Under a transformer's cover, this nut pulls a porcelain bushing down onto its rubber seal and earths the bushing's conductive coating to the steel.

With the cover's underside as datum:

- It bears on the cover round a 71 mm hole. The bushing's 70.5 mm neck centres it in this hole and ends 0.8 to 2.8 mm above the datum.
- The bushing's round right-hand thread has a pitch of 13 mm, a 55 mm crest with 4 mm radius, and a 44.5 mm root and tail. It has full height from 8 to 23 mm below the datum.
- All thread sizes may be 3 percent out.
- Tightening to 15 Nm gives 1.3 kN, which must be shared round the thread.
- It must follow 0.3 to 0.5 mm of set in the rubber.
- A socket turns it from below, within a 90 mm circle.
- It runs in oil at up to 100 °C. We need 50,000 a year.

A solid nut would touch an uneven porcelain thread at one spot and would not follow the rubber, so this one is a spring. It is stamped from 1.5 mm C45 strip and hardened, and the volume pays for the dies.

The 77 mm ring laps the hole by 3 mm a side, and by less at the lugs. Six fingers go down from it and turn inward. Their depths follow the helix, from about 19 to 7.5 mm, so all six feet can bear, with 217 N each on average. The feet slope at 17 degrees to lie on the thread's flank, which centres the nut.

The fingers' cup is 57.5 mm across inside and their tips lie on 46.5 mm, so both clear porcelain fired 3 percent large. The slots run on into the flat ring, and the band left there twists to give the spring. The fingers taper because all six are cut from the ring's middle.

Four lugs, bent down between relief notches, take the socket within 81 mm. A dent stiffens each bend.

CAD program (CadQuery, mm):

```python
"""Grip nut."""

from math import radians, tan
import cadquery as cq

PITCH = 13
SHEET, BEND_R = 1.5, 2
OUTER_R = BEND_R + SHEET
RING_D = 77  # laps the cover by 3 a side; neck and thread centre it
RING_BORE = 66.5  # the band between the fingers springs 0.4; the cuts end clear of the roll
CUP_D = 57.5  # clears a crest that has fired 3% large
TIP_D = 46.5  # clears a tail that has fired 3% large
ROLL_DEPTH = 3.8  # where the ring has rolled down into the fingers
LUG_ANGLES = [45, 135, 225, 315]
LUG_WIDTH, LUG_FACE, LUG_DEPTH, CORNER_R = 13, 40, 11, 0.6
LUG_ROOT = LUG_FACE - OUTER_R
RELIEF_WIDTH, RELIEF_R, RELIEF_ROOT = 4, 1.5, LUG_ROOT - 0.5
DART_R, DART_DEPTH = 1, 0.4  # a dent that stiffens each lug's bend
SIDE_ANGLES, SIDE_SPAN = [0, 180], 140  # two groups of three fingers
WINDOW_WIDTH, GAP_R = 22, 2.8  # between the two groups; corners of windows and slots
SLOT_Y, SLOT_WIDTH = 13, 6  # two slots part each group
SLOT_TAPERS = [25, 8]  # of a slot's inner and outer edge, since all fingers are cut from the ring's middle
FOOT_DEPTH = 16.5
FOOT_SLOPE = 17  # the feet rise inward, so their faces lie on the thread's flank and centre the nut
CUT_DEPTH = FOOT_DEPTH + PITCH / 4


def foot_depth(angle):
    """The feet follow the thread's helix."""
    return FOOT_DEPTH - PITCH * angle / 360


def rounded(corners):
    """A sketch from corners of u, v, fillet."""
    sketch = cq.Sketch().polygon([corner[:2] for corner in corners + corners[:1]])
    for u, v, radius in corners:
        if radius:
            sketch.reset().vertices(cq.selectors.NearestToPointSelector((u, v, 0))).fillet(radius)
    return sketch.reset()


def bend_section(r, inside, end, depth):
    """The ring's sheet bent down, in a plane through the axis: the radii of the leg's two faces and of the flat's end."""
    return rounded([(r, 0, OUTER_R), (end, 0, 0), (end, -SHEET, 0),
                    (inside, -SHEET, BEND_R), (inside, -depth, 0), (r, -depth, 0)])


def foot_corners(angle, under, tip, tip_r=0):
    """Heel and tip of a foot's face, so far under its top face: r, z, fillet."""
    r, bend = CUP_D / 2 + under, BEND_R + under
    z = OUTER_R - foot_depth(angle) - bend * tan(radians(45 + FOOT_SLOPE / 2))
    return [(r, z, bend), (tip, z + (r - tip) * tan(radians(FOOT_SLOPE)), tip_r)]


def finger_section(angle):
    inner = [(CUP_D / 2, -ROLL_DEPTH, 0), *foot_corners(angle, 0, TIP_D / 2)]
    outer = [(CUP_D / 2 + SHEET, -ROLL_DEPTH, 0), *foot_corners(angle, SHEET, TIP_D / 2, CORNER_R)]
    return rounded(inner + outer[::-1]).moved(cq.Location((0, 0, 0), (0, 1, 0), angle))


def slot_edges(depth):
    """The y of a slot's inner and outer edge, so far under the ring."""
    return [SLOT_Y + way * (SLOT_WIDTH / 2 + (depth - ROLL_DEPTH) * tan(radians(taper)))
            for way, taper in zip((-1, 1), SLOT_TAPERS)]


def ring_cuts():
    """Slots and windows run on into the ring."""
    return (
        cq.Workplane("XY")
        .rarray(1, 2 * SLOT_Y, 1, 2)
        .box(RING_D, SLOT_WIDTH, 2 * CUT_DEPTH)
        .union(cq.Workplane("XY").box(WINDOW_WIDTH, RING_D, 2 * CUT_DEPTH))
        .intersect(cq.Workplane("XY").cylinder(2 * CUT_DEPTH, RING_BORE / 2))
        .edges("|Z")
        .filter(lambda e: e.Center().Length > RING_BORE / 2 - 0.1)
        .fillet(GAP_R)
    )


def dart(under):
    """The dent across a lug's bend, or with one sheet under it the bulge inside."""
    bend = cq.Plane(origin=(LUG_ROOT, 0, -OUTER_R), xDir=(1, 0, 1), normal=(-1, 0, 1))
    return (
        cq.Workplane(bend)
        .center(OUTER_R + DART_R - DART_DEPTH, 0)
        .cylinder(2 * OUTER_R, DART_R + under)
    )


bulge = dart(SHEET).intersect(
    cq.Workplane("XZ", origin=(LUG_ROOT, 0, -OUTER_R)).cylinder(LUG_WIDTH, BEND_R + SHEET / 2)
)
# the lug's flat runs into the ring as far as the reliefs
lug = (
    cq.Workplane("XZ", origin=(0, LUG_WIDTH / 2, 0))
    .placeSketch(bend_section(LUG_FACE, LUG_FACE - SHEET, RELIEF_ROOT, LUG_DEPTH))
    .extrude(LUG_WIDTH)
    .union(bulge)
    .cut(dart(0))
    .faces("<Z")
    .edges("|X")
    .fillet(CORNER_R)
)

# a relief lies on each side of a lug
lug_gap = (
    cq.Workplane("XY", origin=(RELIEF_ROOT + LUG_DEPTH / 2, 0, 0))
    .rarray(1, LUG_WIDTH + RELIEF_WIDTH, 1, 2)
    .box(LUG_DEPTH, RELIEF_WIDTH, 2 * CUT_DEPTH)
    .edges("|Z")
    .fillet(RELIEF_R)
    .union(
        cq.Workplane("XY", origin=(LUG_ROOT, 0, 0))
        .box(LUG_DEPTH, LUG_WIDTH + RELIEF_WIDTH, 2 * CUT_DEPTH, centered=(False, True, True))
    )
)

nut = (
    cq.Workplane("XZ")
    .placeSketch(bend_section(CUP_D / 2, CUP_D / 2 + SHEET, RING_D / 2, ROLL_DEPTH))
    .revolve(360, (0, 0, 0), (0, 1, 0))
    .cut(ring_cuts())
)
for angle in LUG_ANGLES:
    nut = nut.cut(lug_gap.rotate((0, 0, 0), (0, 0, 1), angle))
    nut = nut.union(lug.rotate((0, 0, 0), (0, 0, 1), angle))

# each group of fingers is parted before it joins the ring
top, bottom = ([(y, -depth) for y in slot_edges(depth)] for depth in (0, CUT_DEPTH))
slot = (
    cq.Workplane("YZ", origin=(-RING_D, 0, 0))
    .polyline(bottom + top[::-1])
    .close()
    .extrude(2 * RING_D)
)
window = cq.Workplane("XY").box(WINDOW_WIDTH, RING_D, 2 * CUT_DEPTH)
for side in SIDE_ANGLES:
    sections = [finger_section(side + SIDE_SPAN * k / 20) for k in range(-10, 11)]
    fingers = (
        cq.Workplane("XZ")
        .placeSketch(*sections)
        .loft()
        .cut(window)
        .cut(slot)
        .cut(slot.mirror("XZ"))
    )
    nut = nut.union(fingers, tol=1e-4)

result = nut
```
